Inside the padlock collar of a door-mounted switch we want a see-through ring, so that the side of the handle shows through a sight window. Heights are from the door face, angles anticlockwise from three o'clock.

The collar's bore is 60.5 mm at its floor, 8.5 mm up, and 60.9 mm at its top, 23.2 mm up. The sight window at 180° is 8.5 mm wide, runs from 8.5 to 19.5 mm, and ends at 31.3 mm radius. The ring must fill it and may not turn.

The handle's wall turns inside at 28.5 mm radius, and its 60 mm rim passes over at 22 mm. Padlock shackles up to 8 mm thick cross at 45°, 150° and 290°, between 10.5 and 19.5 mm, through collar openings 8.3 mm wide. They must load the collar and never the ring.

We make 100,000 switches a year, one ring in each. The door is hosed down.

Polycarbonate is clear and gives without cracking, and this ring needs both: it is a window that snaps in. It is injection moulded.

The pane stands 0.9 mm proud of the ring. Ring and pane together measure 61.2 mm, about 0.4 mm more than the bore above the sight window, so the 1.0 to 1.4 mm wall must flex on the way in. The pane then sits under the window's upper edge. At 8.3 mm wide in an 8.5 mm window, it also stops the ring from turning.

Three slots let the shackles through. They are at least 8.7 mm wide, 0.2 mm a side more than the collar's openings. The pane has only 0.1 mm of play a side, so a shackle meets the collar first. Below the slots a 2 mm band stays closed and holds the ring together.

The top ends 0.2 mm under the handle's rim. Slots and pane both draw toward the top, so the mould needs no slides and parts on the flat lower face.

The part in CadQuery (millimetres):

```python
"""Window ring."""

import math

import cadquery as cq

DRAFT, ROUND_DRAFT = 0.5, 0.75
PLAY = 0.2  # a side, between mouldings that run on each other
FIT = 0.1  # a side, between mouldings that nest
PLATE = 64
PLATE_T = 8.5
LOCK_ANGLES = (45, 150, 290)
WINDOW_W = 8.5
WINDOW_TOP = 19.5
RING_R, RING_T, PANE_PROUD = 30.15, 1.2, 0.9
RIM_Z = 22
FLOOR_Z = 10.5


def drafted_round(radius, z, amount, angle=DRAFT):
    """A round boss along z from the given level, its wall leaning in by the mould's draft."""
    height = abs(amount)
    end_radius = radius - height * math.tan(math.radians(angle))
    cone = cq.Solid.makeCone(
        radius, end_radius, height, cq.Vector(0, 0, z), cq.Vector(0, 0, amount / height)
    )
    return cq.Workplane(obj=cone)


top = RIM_Z - PLAY
ring = drafted_round(RING_R, PLATE_T, top - PLATE_T, ROUND_DRAFT)

# The pane snaps into the sight window and keys the ring
pane_h = WINDOW_TOP - FIT - PLATE_T
pane = (
    cq.Workplane("XY", origin=(0, 0, PLATE_T))
    .center(-PLATE / 2, 0)
    .rect(PLATE, WINDOW_W - 2 * FIT)
    .extrude(pane_h, taper=DRAFT)
    .intersect(drafted_round(RING_R + PANE_PROUD, PLATE_T, pane_h))
)
ring = ring.union(pane)

ring = ring.cut(drafted_round(RING_R - RING_T, top, PLATE_T - top, ROUND_DRAFT))

for angle in LOCK_ANGLES:
    lock = (
        cq.Workplane("XY", origin=(0, 0, top))
        .polarArray(RING_R, angle, 360, 1)
        .rect(6, WINDOW_W + 2 * PLAY)
        .extrude(FLOOR_Z - top, taper=DRAFT)
    )
    ring = ring.cut(lock)

result = ring
```
